A servo that moves the right wing's control surface should come out from below, together with the panel that closes its opening. The datum is the middle of the panel's seat, a flat ledge inside the wing. The opening is 68.6 × 56.6 mm with 3.3 mm corners, the shorter side fore and aft. Four M3 threads lie 29 mm to each side, 20 mm ahead and 20 mm behind. The wing's outer surface is about 6.8 mm below the ledge at the front screws and 3.9 mm at the rear ones.

The servo lies on its side, its shaft 10 mm ahead and 10.5 mm up, pointing to the wing tip. Its case is 36 × 15 mm, with ears 50 mm long, screwed 43 mm apart, whose seat is 6.5 mm outboard. The pushrod pulls fore and aft with up to 82 N, 32.5 mm above the ledge. Outdoors, in rain; 150 pieces a year.

Making servo mount and panel one piece means that four screws release both, once the pushrod is off. The outside must continue the wing's curve, which sintered PA12 gives directly.

The panel is 68 × 56 mm, flat on top and shaped to the wing below, so it is thicker at the front than at the rear. From it rises a wall 9 mm thick and 16.5 mm high. A gap of 36.6 mm for the servo's case leaves a post at each end, and the ears are screwed to these with self-tapping screws in 1.7 mm pilot holes.

The pushrod's pull tips the panel with 82 × 0.0325 = 2.7 N m. The screw rows are 40 mm apart, so each of two screws takes about 33 N. Their heads are countersunk, and lie about 1.3 mm below the wing's surface at the front and 0.8 mm at the rear, so none stands out.

CAD program (CadQuery, mm):

```python
"""Right servo cover.

The origin lies on the control surface's hinge line, 56 mm behind the middle of the panel's seat and 10.5 mm above it.
X runs along the hinge line to the wing tip, Y forward, Z up.
"""

import math
import cadquery as cq

SPAN = 2800
WINGLET_T = 8
TIP_X = SPAN / 2 - WINGLET_T / 2
ROOT_CHORD, TIP_CHORD = 422, 208
APEX_Y, ROOT_Z = 27, 5
SWEEP, DROOP = 23, 1.9
INCIDENCE, WASHOUT = 2, 3
THICKNESS, CAMBER, REFLEX_AT = 0.12, 0.17, 0.8  # NACA thickness on a reflexed cubic mean line
NACA = (0.2969, -0.126, -0.3516, 0.2843, -0.1036)
SKIN = 0.75
SPAR_AT = 0.30
HINGE_AT = 0.70
ELEVON_X = 912
LINK_X = 20
LINK_L = 66
LINK_LEAN = 3
WING_SERVO = dict(length=36, width=15, axis=8, ears=50, holes=43)
EAR_X = LINK_X - 13.5
SERVO_Y = LINK_L + WING_SERVO["axis"] - WING_SERVO["length"] / 2
SERVO_COVER, SERVO_SEAT = (68, 56), -10.5  # under the wing
SERVO_COVER_SCREWS = [(x, SERVO_Y + y, z) for x in (-29, 29) for y, z in ((-20, -13.6), (20, -16))]
HEADS = {"ISO10642": {3: (6.72, 1.86)}}
PILOT = {2.2: 1.7}


def countersink(d, depth):
    """Room for an ISO 10642 screw, driven upwards, whose head's top lies at the origin."""
    head, high = HEADS["ISO10642"][d]
    return (
        cq.Workplane("XZ")
        .polyline([(0, depth), (d / 2 + 0.2, depth), (d / 2 + 0.2, high - 0.2), (head / 2, 0), (head / 2, -4), (0, -4)])
        .close()
        .revolve(360, (0, 0, 0), (0, 1, 0))
    )


def foil_point(tip, share, side, out):
    """A point of the centreline's (tip = 0) or the tip's section, standing out from the skin's inner face."""
    chord = TIP_CHORD if tip else ROOT_CHORD

    def outline(u):
        f = u * u
        half = NACA[0] * u + math.copysign(1, u) * sum(k * f ** n for n, k in enumerate(NACA[1:], 1))
        return chord * complex(f - SPAR_AT, CAMBER * f * (1 - f) * (REFLEX_AT - f) + 5 * THICKNESS * half)

    u, x = side * math.sqrt(share), tip * TIP_X
    along = outline(u + 1e-5) - outline(u - 1e-5)
    twist = math.radians(tip * WASHOUT - INCIDENCE)
    p = (outline(u) + out * 1j * along / abs(along)) * complex(math.cos(twist), math.sin(twist))
    return cq.Vector(
        x,
        APEX_Y - x * math.tan(math.radians(SWEEP)) - SPAR_AT * chord - p.real,
        ROOT_Z - x * math.tan(math.radians(DROOP)) + p.imag,
    )


def wing_point(x, share, side=1, out=0.0):
    """Where the straight line from root to tip at that share of the chord meets a station."""
    a, b = foil_point(0, share, side, out), foil_point(1, share, side, out)
    return a + (b - a) * (x / TIP_X)


def mean_point(x, share):
    return (wing_point(x, share, 1) + wing_point(x, share, -1)) * 0.5


def foil_curve(x, side, out, last=1.0, steps=14):
    roots = [math.sqrt(last) * k / steps for k in range(steps + 1)]
    return cq.Edge.makeSpline([wing_point(x, u * u, side, out) for u in roots], parameters=list(range(steps + 1)))


def wing_body(out, *stations, last=0.96):
    sections = []
    for x in stations:
        top, bottom = foil_curve(x, 1, out, last), foil_curve(x, -1, out, last)
        tail = cq.Edge.makeLine(top.endPoint(), bottom.endPoint())
        sections.append(cq.Wire.assembleEdges([top, bottom, tail]))
    return cq.Solid.makeLoft(sections, True)


def along_span(a, b):
    """The place at a whose X runs to b, with Y level and forward."""
    x = (b - a).normalized()
    return cq.Location(cq.Plane(a, x, x.cross(cq.Vector(0, 0, 1).cross(x))))


HINGE = along_span(mean_point(ELEVON_X, HINGE_AT), mean_point(TIP_X, HINGE_AT))
LINKAGE = HINGE * cq.Location((0, 0, 0), (1, 0, 0), LINK_LEAN)
WINDOW_R = 3


def make_right_servo_cover():
    cover = (
        cq.Workplane("XY", origin=(0, SERVO_Y, SERVO_SEAT))
        .rect(*SERVO_COVER)
        .extrude(-20)
        .edges("|Z")
        .fillet(WINDOW_R)
        .intersect(cq.Workplane(obj=wing_body(SKIN, 840, 1000).moved(LINKAGE.inverse)))
    )
    ears = cq.Workplane("XY", origin=(EAR_X - 4.5, SERVO_Y, SERVO_SEAT)).box(
        9, WING_SERVO["ears"] + 2, 6 - SERVO_SEAT, centered=(True, True, False)
    )
    servo = cq.Workplane("XY", origin=(0, SERVO_Y, 0)).box(60, WING_SERVO["length"] + 0.6, WING_SERVO["width"] + 0.4)
    pilots = (
        cq.Workplane("YZ", origin=(EAR_X, SERVO_Y, 0))
        .rarray(WING_SERVO["holes"], 1, 2, 1)
        .circle(PILOT[2.2] / 2)
        .extrude(-10)
    )
    cover = cover.union(ears).cut(servo).cut(pilots)
    for p in SERVO_COVER_SCREWS:
        cover = cover.cut(countersink(3, 8).translate(p))
    return cover


result = make_right_servo_cover()
```
